The moving blade of a ratchet cutter turns on a 7 mm screw and shears 32 mm cable against a fixed hook. Datum: the screw's axis and the blade's flat shear face. The hook's throat has a radius of 16.5 mm, centred 23.25 mm from the axis. Cable loads the edge with 10 kN at 23 mm. Two three-toothed pawls, five teeth apart, work on a tip radius of 46.1 mm at a pitch of 3.05°; their steep flanks lean 25° from the radius and push with up to 6 kN. The blade must be driven through 128°. Outside a radius of 41 mm it runs in a slot 5.2 mm high, and the screw's 10 mm head seats 5 mm above the shear face. It works oiled, in dust; 8,000 are needed a year.

Edge and teeth both need hardness, so the blade is an O1 forging, hardened to 55 HRC and ground on face, bevel and bore. The teeth are broached before hardening.

The rim and the screw's seat are 5 mm thick, as the slot and the head demand. Between them a pad of 40.5 mm radius thickens the blade to 7 mm behind the edge and stays clear of the slot. The toothed arc is 143°: 128° of travel and 15° between the pawls. At the widest opening only the last tooth of the holding pawl is engaged. The teeth are 0.9 mm deep with 0.3 mm root radii.

The edge is hollow, so it draws the cable in towards the pivot, where the lever is short. Its 37° bevel leaves a 0.2 mm land. At the eye the bevel ends in a 4 mm radius, because the cut pulls on that neck and a square corner would concentrate the stress.

The part in CadQuery (millimetres):

```python
"""Sector blade."""

from math import acos, cos, degrees, radians, sin, tan
import cadquery as cq


def polar(radius, angle, centre=(0, 0)):
    return (centre[0] + radius * cos(radians(angle)), centre[1] + radius * sin(radians(angle)))


RIM_T = 5
PAD_T = 7
EYE_R = 6.75
PIVOT_D = 7
BEVEL, LAND = 37, 0.2
HOLLOW_R, HOLLOW_ANGLE, SWEEP_R, SWEEP_END, BEVEL_END = 10.6, 126, 21.5, 137, 270
RUN_OUT_R = 4  # the sector's bevel ends in this radius, on the loaded neck of its eye
HOLLOW = polar(EYE_R + HOLLOW_R, HOLLOW_ANGLE)
SWEEP = polar(SWEEP_R - HOLLOW_R, 0, HOLLOW)
SECTOR_BEVEL = [(SWEEP, SWEEP_R, 65, 180), (HOLLOW, HOLLOW_R, 180, BEVEL_END)]  # centre, radius, from, to
TIP_R, TEETH, PITCH, LAST_TOOTH, NOSE_ANGLE, HEEL_ANGLE = 46.1, 48, 3.05, 225.9, 82, -44
TOOTH_H, FLANK, RAMP, ROOT_R = 1.07, 25, 57, 0.3
HEEL = [polar(TIP_R, LAST_TOOTH), (-30.3, -32.2, 1.6), (-24.4, -35.9, 5.5), polar(EYE_R, HEEL_ANGLE)]
NOSE = [(6.2, 39.8), (7.8, 41.3, 1), polar(TIP_R, NOSE_ANGLE)]
PAD_R, PAD_EDGE, PAD_CORNER, PAD_CHAMFER, SPOT_R = 40.5, 2.6, 4.5, 0.6, 7.2


def round_off(body, corners):
    for x, y, radius in (c for c in corners if len(c) == 3):
        body = body.edges("|Z").edges(cq.selectors.NearestToPointSelector((x, y, PAD_T / 2))).fillet(radius)
    return body


def bevel(arcs):
    """What the wheel takes from a blade behind the arcs of its edge."""
    low, high, reach = LAND, LAND + 8, 8 / tan(radians(BEVEL))
    ground = cq.Workplane("XY")
    for centre, radius, start, end in arcs:
        plane = cq.Plane(origin=(*centre, 0), xDir=(*polar(1, start), 0), normal=(*polar(1, start - 90), 0))
        ground = ground.union(
            cq.Workplane(plane)
            .polyline([(radius - 2, low), (radius, low), (radius + reach, high), (radius - 2, high)])
            .close()
            .revolve(end - start, (0, 0, 0), (0, 1, 0))
        )
    return ground


def run_out():
    """The round end of the sector's bevel: a groove that runs up its slope."""
    edge, slope = (*polar(HOLLOW_R, BEVEL_END, HOLLOW), LAND), (*polar(1, BEVEL_END), tan(radians(BEVEL)))
    r = RUN_OUT_R
    return (
        cq.Workplane(cq.Plane(origin=edge, xDir=(*polar(1, BEVEL_END + 90), 0), normal=slope))
        .moveTo(0, 0)
        .threePointArc(polar(r, -45, (0, r)), (r, r))
        .lineTo(r, 3 * r)
        .threePointArc(polar(r, 45, (0, 3 * r)), (0, 4 * r))
        .close()
        .extrude(2 * PAD_T, both=True)
    )


ROOT = (TIP_R - TOOTH_H, TOOTH_H * tan(radians(FLANK)))
TOOTH_GAP = [polar(1.7, -FLANK, ROOT), polar(2.7, RAMP, ROOT), (*ROOT, ROOT_R)]


def sector_blank():
    blank = (
        cq.Workplane("XY")
        .moveTo(*HEEL[0])
        .lineTo(*HEEL[1][:2])
        .lineTo(*HEEL[2][:2])
        .lineTo(*HEEL[3])
        .threePointArc(polar(EYE_R, (HEEL_ANGLE + HOLLOW_ANGLE) / 2), polar(EYE_R, HOLLOW_ANGLE))
        .threePointArc(polar(HOLLOW_R, 180 + HOLLOW_ANGLE / 2, HOLLOW), polar(HOLLOW_R, 180, HOLLOW))
        .threePointArc(polar(SWEEP_R, (180 + SWEEP_END) / 2, SWEEP), polar(SWEEP_R, SWEEP_END, SWEEP))
        .tangentArcPoint(NOSE[0], relative=False)
        .lineTo(*NOSE[1][:2])
        .lineTo(*NOSE[2])
        .threePointArc(polar(TIP_R, (NOSE_ANGLE + LAST_TOOTH) / 2), HEEL[0])
        .close()
        .extrude(PAD_T)
    )
    return round_off(blank, HEEL + NOSE)


def pad():
    """The thick middle of the sector, which leaves the rim and the screw's seat low."""
    half = degrees(acos(PAD_EDGE / PAD_R))
    spot = cq.Workplane("XY").center(0, 6).slot2D(12 + 2 * SPOT_R, 2 * SPOT_R, 90).extrude(PAD_T)
    body = (
        cq.Workplane("XY")
        .moveTo(*polar(PAD_R, HEEL_ANGLE + half))
        .threePointArc(polar(PAD_R, HEEL_ANGLE + 180), polar(PAD_R, HEEL_ANGLE - half))
        .close()
        .extrude(PAD_T)
        .edges("|Z").edges("<X").fillet(PAD_CORNER)
        .cut(spot)
    )
    body = round_off(body, [(*polar(SPOT_R, 240), 2)])
    return body.faces(">Z").edges().chamfer(PAD_CHAMFER)


def toothed_blank():
    gap = cq.Workplane("XY").polyline([c[:2] for c in TOOTH_GAP]).close().extrude(PAD_T)
    gap = round_off(gap, TOOTH_GAP).val()
    gaps = (
        cq.Workplane("XY")
        .polarArray(0, LAST_TOOTH - PITCH, -PITCH, TEETH - 1, fill=False)
        .eachpoint(lambda loc: gap.moved(loc))
    )
    return sector_blank().cut(gaps)


sector = (
    pad()
    .union(cq.Workplane("XY").circle(TIP_R + 1).extrude(RIM_T))
    .intersect(toothed_blank())
    .cut(bevel(SECTOR_BEVEL))
    .cut(run_out())
    .cut(cq.Workplane("XY").circle(PIVOT_D / 2).extrude(PAD_T))
)

result = sector
```
